- Drives the gearwheel of a tube rotator from a small gearmotor. 2,000 a year.
- Datum: gearbox front face, on the shaft's axis.
- Shaft: 4 mm, ending at 10 mm; from 3.2 mm on it has a flat, 3.5 mm across. The gearbox's 7 mm spigot round it ends at 2.5 mm.
- A bearing plate with a 7.1 mm hole round the shaft ends at 6.2 mm. Below the shaft its spout reaches 9.4 mm, at least 7.6 mm off the shaft's axis.
- Gearwheel: acetal, module 0.8, 28 teeth, 20 degrees, centre distance 17.6 mm, teeth from 7.0 to 11.0 mm, floating 0.4 mm each way. It is lowered into mesh from above by hand.
- The wheel's journal, 20.1 mm across, lies beside its teeth from 3.0 to 7.0 mm, with the same float.
- The wheel's carrier starts at 11.0 mm, with the same float.
- Torque 50 N mm rated, 200 N mm if the wheel is blocked; up to 60 rpm.
- Occasional splashes of water, detergent and ethanol; no grease.

The centre distance leaves 2 x 17.6 / 0.8 - 28 = 16 teeth. Moulded nylon runs dry against acetal and costs little.

The teeth are 3.2 mm wide, from 6.8 to 10 mm, which clears both the plate and the carrier. Their tips, 7.2 mm from the axis, pass the plate's spout by 0.4 mm and the wheel's journal by 17.6 - 7.2 - 10.05 = 0.35 mm. With the wheel floated outward, 2.6 mm still mesh. Rated torque gives 50 / 6.4 = 7.8 N at the teeth, or about 13 MPa at the root. A blocked wheel gives four times that, about 50 MPa, close to the yield of moist nylon; this is to be tested. Both figures hold for rounded tooth roots; sharp corners can double the stress there and take it past yield when the wheel is blocked. Each root corner therefore has a radius of 0.3 mm, which still clears the wheel's tips. Teeth thinned for 0.2 mm of backlash help the wheel drop into mesh.

A 6.6 mm hub reaches back through the plate's hole to the end of the shaft's flat, which stops the pinion axially. The D-shaped bore then carries torque over 5.6 mm. On the outer side a 7.6 mm recess hides a push-on ring, so nothing stands beyond the shaft's end.

The model, in FreeCAD:

```python
"""Pinion. Slides on up to the end of the shaft's flat, which carries the torque; a push-on ring in the recess keeps it there.

z = 0 is the inner end of the teeth, 6.8 mm from the gearbox's front face; +z points away from the gearbox.
"""

import FreeCAD as App
import Part
from FreeCAD import Vector
from math import acos, cos, pi, radians, sin, sqrt, tan

MODULE = 0.8
PINION_TEETH = 16
BACKLASH = 0.2
ROOT_R = 0.3  # sharp root corners could double the stress
PINION_FACE = 3.2
PINION_WEB = 2
PINION_RECESS = 7.6
PINION_HUB = 3.6
PINION_PLAY = 0.06  # on the motor's shaft
SPIGOT_D = 7
SHAFT_D = 4
SHAFT_FLAT = 1.5


def gear_outline(teeth):
    """Involute spur gear of 20 degrees, with a tooth on +x."""
    pitch, pressure = MODULE * teeth / 2, radians(20)
    base, root, tip = pitch * cos(pressure), pitch - 1.25 * MODULE, pitch + MODULE

    def flank(r, side):
        roll = acos(min(base / r, 1))
        angle = (pi * MODULE - BACKLASH) / (4 * pitch) + tan(pressure) - pressure - tan(roll) + roll
        return Vector(r * cos(angle), side * r * sin(angle), 0)

    gap = Vector(root * cos(pi / teeth), root * sin(pi / teeth), 0)
    next_tooth = App.Rotation(Vector(0, 0, 1), 360 / teeth).multVec(flank(root, -1))
    tooth = [
        Part.LineSegment(flank(root, -1), flank(base, -1)).toShape(),
        Part.Arc(flank(base, -1), flank(pitch, -1), flank(tip, -1)).toShape(),
        Part.LineSegment(flank(tip, -1), flank(tip, 1)).toShape(),
        Part.Arc(flank(tip, 1), flank(pitch, 1), flank(base, 1)).toShape(),
        Part.LineSegment(flank(base, 1), flank(root, 1)).toShape(),
        Part.Arc(flank(root, 1), gap, next_tooth).toShape(),
    ]
    edges = []
    for i in range(teeth):
        edges += [e.rotated(Vector(0, 0, 0), Vector(0, 0, 1), i * 360 / teeth) for e in tooth]
    return Part.Face(Part.Wire(edges))


def d_section(play=0):
    """The motor shaft with its flat."""
    r, x = (SHAFT_D + play) / 2, SHAFT_FLAT + play / 2
    y = sqrt(r**2 - x**2)
    arc = Part.Arc(Vector(x, y, 0), Vector(-r, 0, 0), Vector(x, -y, 0))
    flat = Part.LineSegment(Vector(x, -y, 0), Vector(x, y, 0))
    return Part.Face(Part.Wire([arc.toShape(), flat.toShape()]))


pinion = gear_outline(PINION_TEETH).extrude(Vector(0, 0, PINION_FACE))
# The root corners are the upright edges nearest the axis, two to a tooth
upright = [e for e in pinion.Edges if abs(e.CenterOfMass.z - PINION_FACE / 2) < 0.01]
pinion = pinion.makeFillet(ROOT_R, sorted(upright, key=lambda e: e.CenterOfMass.Length)[:2 * PINION_TEETH])
pinion = pinion.cut(Part.makeCylinder(PINION_RECESS / 2, PINION_FACE, Vector(0, 0, PINION_WEB)))
pinion = pinion.fuse(Part.makeCylinder(SPIGOT_D / 2 - 0.2, PINION_HUB, Vector(0, 0, -PINION_HUB)))
bore = d_section(PINION_PLAY).extrude(Vector(0, 0, 2 * PINION_HUB))
pinion = pinion.cut(bore.translated(Vector(0, 0, -PINION_HUB))).removeSplitter()

result = pinion
Part.show(result)
```
